- Carries one side of an outfeed pan, over which trays roll to a packing line.
- Heights are from the floor.
- Above: a 40 mm wide bearer, underside at 470 mm, welded on.
- Below: a tapped plate, top at 65 mm, welded on. An M16 levelling foot screws through it, and its stem reaches up to 90 mm on the leg's axis.
- Load: 130 N downward, with a loaded tray on the pan.
- The floor around it is mopped daily.
- Quantity: 40 each year.

At 130 N almost any section is strong enough, so the neighbours decide. The foot's stem stands 25 mm up inside the leg, which rules out solid bar unless it is bored. A 40 x 40 x 2 mm tube leaves 36 mm inside for the 16 mm stem, and outside it matches the bearer's width, so the weld runs along flush faces.

The length is 470 - 65 = 405 mm, sawn square at both ends. I use 304, since the leg stands where the mop goes.

There are no holes. The bearer closes the top, and the tapped hole in the plate lets the air out during welding. The levelling foot later fills that hole.

CAD program (OpenSCAD, mm):

```openscad
// Pan leg. The origin is at its middle, 267.5 mm above the floor; z is up.

$fn = 96;

small = 40;
wall = 2;
floor_gap = 65;
pan_z = 510;
length = pan_z - small - floor_gap;
eps = 1;

module rounded_square(size, r) {
    offset(r) square(size - 2 * r, center = true);
}

difference() {
    linear_extrude(length, center = true)
        rounded_square(small, 2 * wall);
    linear_extrude(length + 2 * eps, center = true)
        rounded_square(small - 2 * wall, wall);
}
```
